At the foot of a lifting mast's moving tube, this part passes the ball nut's push into the tube. The datum is the tube's axis at its lower end, z up: the steel tube measures 80 mm in x and 140 in y with 8 mm walls, and its front and rear faces are milled back to x = ±39.5. From below comes a nut with a 40 mm body and a 62 × 48 mm flange, long side in x, with six screws M6 on a 51 mm circle at 0, 45, 135, 180, 225 and 315°. It pushes with 2.2 kN, 8.1 at peak. Lowered, the stage rests on two 20 mm buffers at x = 0, y = ±52, and an 88 kg carriage must find a stop at z = 0 under its two lower guide blocks, which span x = -46 to -79.5 and are 48 mm wide at y = ±35. Build rate is 100 a year.

One plate can do three jobs here: carry the nut, meet the buffers and stop the carriage. It is 12 mm S235, laser-cut and welded under the tube.

The nut's flange bears on the underside, so lifting presses the plate against the tube and doesn't pull on the screws. At the 8.1 kN peak each half of the flange pushes with 4,050 N, about 17 mm from the middle of the tube's wall, and across the bore 90 mm of the plate's width are left: 4,050 × 17 / (90 × 12² / 6) = 32 MPa, a seventh of the steel's yield strength. The thickness also gives the six M6 threads 12 mm, so no nuts are needed inside the tube. The middle is bored to 40.04 mm, which centres the nut.

In front the plate runs on to x = -74, as a nose 34.5 mm beyond the tube. That puts 28 mm of steel under the guide blocks. Behind, it ends flush with the milled face at 39.5, clear of whatever runs there. It is 130 mm wide, 5 mm inside the tube on each side, because a 4 mm fillet along each side needs about that much; a plate of 138 mm would leave it a ledge of only 1 mm. The buffers reach out to y = ±62 and the guide blocks to ±59, so the plate's edges at ±65 still cover both.

The part in FreeCAD (millimetres):

```python
"""Stage sole. Carries the ball nut; its nose is the carriage's lower stop."""

import math

import FreeCAD as App
import Part
from FreeCAD import Vector

SLIP = 0.04
TUBE_W, TUBE_D = 140, 80  # fixed mast and middle stage
SKIM = 0.5  # milled off each face that carries rails or blocks
SOLE_T = 12
WELD_LEDGE = 5  # of the tube's end, left free on each side of the plate for a 4 mm fillet
BALL_NUT, BALL_PCD = 40, 51
NUT_HOLES = (0, 45, 135, 180, 225, 315)


def plain(d, depth, x=0, y=0):
    """A hole that runs down from z = 0."""
    return Part.makeCylinder(d / 2, depth, Vector(x, y, -depth))


def nut_screws(size):
    """Threaded holes right through the sole, at their nominal size."""
    holes = []
    for angle in NUT_HOLES:
        a = math.radians(angle)
        holes.append(plain(size, SOLE_T, BALL_PCD / 2 * math.cos(a), BALL_PCD / 2 * math.sin(a)))
    return holes


x0, x1 = -TUBE_D / 2 - 34, TUBE_D / 2 - SKIM
width = TUBE_W - 2 * WELD_LEDGE

sole = Part.makeBox(x1 - x0, width, SOLE_T, Vector(x0, -width / 2, -SOLE_T))
corners = [e for e in sole.Edges if e.BoundBox.ZLength > SOLE_T / 2]
sole = sole.makeFillet(8, corners)
sole = sole.cut(plain(BALL_NUT + SLIP, SOLE_T))
for hole in nut_screws(6):
    sole = sole.cut(hole)

result = sole
Part.show(result)
```
